Lower half of the dry housing in a flooded pool robot, holding two drive motors at 3 m depth (0.03 N/mm²).

Datum: robot centre at floor level; x across, y along travel, z up, mm.
- Shafts leave at both ends on y = 0, z = 53. Each runs in two bearings and two lip seals, all 16 outside and 5 wide, stacked outward from x = 108.5.
- Motor brackets: feet flat at z = 29, x = 14 to 88 on each side, y ±31. Screws 3.5 at x = ±25 and ±69, y = ±25. Each passes 10 W of heat down.
- Cover: flat, at z = 108, sealed by a 3 mm cord; 3.5 screws at (±28, ±48.5), (±84, ±48.5), (±118, ±20).
- Support pads: z = 17 at (±97, ±25), 4.2 screws from below.

Room: x ±130, y ±54, z from 15. Chlorine, salt; motors near 80 °C. 20,000 a year.

This is an open box in glass-filled PP, which stands pool water and stays stiff when warm. Moulding forms everything but the seats of the bearings and lip seals. These are bored afterwards to 15.96 mm, for a press fit on 16 mm rings, against a 13 mm shoulder; moulding alone would not hold that size.

Walls are 3 mm. At depth a side wall 79 mm high sees 0.03 x 79² / (2 x 3²) = 10 MPa. The flat floor takes the brackets' heat over their whole feet.

The flange is 4.4 mm thick. Its groove, 3.8 mm wide and 2.3 mm deep, squeezes the cord by 23 %. The cover's twelve screws stand outside the groove, at most 56 mm apart, so their holes need no sealing.

All bosses for brackets and support pads are blind, so no screw opens a path for water. A 23 mm housing at each end carries the bearings and seals.

The model, in CadQuery:

```python
"""Motor case."""

import math
import cadquery as cq

DRAFT = 0.55
DRIVE_Z = 53
CASE_X, CASE_Y, CASE_Z, CASE_WALL, CASE_R = 108.5, 38.6, (26, 108), 3, 12
CASE_FLANGE = (123.5, 53.5, 22)
GROOVE = (111.6, 41.7, 15)
CASE_SCREWS = [(28, 48.5), (84, 48.5), (118, 20)]
CASE_FOOT, FOOT_Z = (97, 25), 17
SEAL_D = 16
SEAL_W = 5
BEARING_X = 108.5
SEAL_END, SEAT_D, SEAT_LEAD, SHOULDER_D = BEARING_X + 4 * SEAL_W + 1, SEAL_D - 0.04, 0.5, 13
BRACKET_Z = CASE_Z[0] + CASE_WALL
BRACKET_SCREWS = [(69, 25), (25, 25)]
PILOT = {3.5: 2.8, 4.2: 3.3}  # cored holes for thread-forming screws


def four(x, y):
    return [(x, y), (-x, y), (-x, -y), (x, -y)]


def pegs(start, end, points, d, draft):
    """Round bosses or core pins along z, d across at their end and wider at their start by the draft."""
    length = abs(end - start)
    cone = cq.Solid.makeCone(
        d / 2 + length * math.tan(math.radians(draft)),
        d / 2,
        length,
        cq.Vector(0, 0, start),
        cq.Vector(0, 0, math.copysign(1, end - start)),
    )
    return cq.Workplane("XY").pushPoints(points).eachpoint(lambda loc: cone.moved(loc))


def pilots(mouth, tip, points, screw):
    """The cored holes for thread-forming screws, narrowing from their mouth."""
    start = mouth - math.copysign(0.5, tip - mouth)
    d = round(PILOT[screw] - abs(tip - mouth) * math.tan(math.radians(DRAFT)), 2)
    return pegs(start, tip, points, d, DRAFT)


def rounded(z0, z1, x, y, radius, draft=0.0):
    outline = cq.Sketch().rect(2 * x, 2 * y).vertices().fillet(radius)
    return cq.Workplane("XY", origin=(0, 0, z0)).placeSketch(outline).extrude(z1 - z0, taper=draft)


z0, z1 = CASE_Z
x, y, r = GROOVE
case_screws = [at for spot in CASE_SCREWS for at in four(*spot)]
bracket_screws = [at for spot in BRACKET_SCREWS for at in four(*spot)]
feet = four(*CASE_FOOT)

groove = rounded(z1 - 2.3, z1 + 1, x + 1.9, y + 1.9, r + 1.9).cut(
    rounded(z1 - 3, z1 + 2, x - 1.9, y - 1.9, r - 1.9)
)

case = (
    rounded(z0, z1, CASE_X, CASE_Y, CASE_R, -1)
    .union(rounded(z1 - 4.4, z1, *CASE_FLANGE, -1))
    .union(pegs(z1 - 1, z1 - 14, case_screws, 7.5, 1))
    .cut(rounded(z0 + CASE_WALL, z1 + 1, CASE_X - CASE_WALL, CASE_Y - CASE_WALL, CASE_R - CASE_WALL, -1))
    .cut(groove)
    .cut(pilots(z1, z1 - 14.5, case_screws, 3.5))
    # blind bosses: the feet take screws from below, the brackets' from above
    .union(pegs(z0 + 1, FOOT_Z, feet, 8.6, 1))
    .union(pegs(z0 + 1, 34, feet, 8.6, 1))
    .cut(pilots(FOOT_Z, 31.5, feet, 4.2))
    .union(pegs(z0 + 1, BRACKET_Z - 11, bracket_screws, 7.5, 1))
    .cut(pilots(BRACKET_Z, BRACKET_Z - 8.5, bracket_screws, 3.5))
)

housing_length = SEAL_END - (CASE_X - 1)
seal_housing = (
    cq.Workplane("YZ", origin=(CASE_X - 1, 0, DRIVE_Z))
    .circle(23 / 2 + housing_length * math.tan(math.radians(1)))
    .extrude(housing_length, taper=1)
)

# The seat of both bearings and both lip seals, bored after moulding.
seat_r = SEAT_D / 2
seal_bore = (
    cq.Workplane("XZ", origin=(0, 0, DRIVE_Z))
    .polyline([
        (104, 0),
        (104, SHOULDER_D / 2),
        (BEARING_X, SHOULDER_D / 2),
        (BEARING_X, seat_r),
        (SEAL_END - SEAT_LEAD, seat_r),
        (SEAL_END + 1, seat_r + SEAT_LEAD + 1),
        (SEAL_END + 1, 0),
    ])
    .close()
    .revolve(360, (0, 0), (1, 0))
)

result = (
    case
    .union(seal_housing)
    .union(seal_housing.rotate((0, 0, 0), (0, 0, 1), 180))
    .cut(seal_bore)
    .cut(seal_bore.rotate((0, 0, 0), (0, 0, 1), 180))
)
```
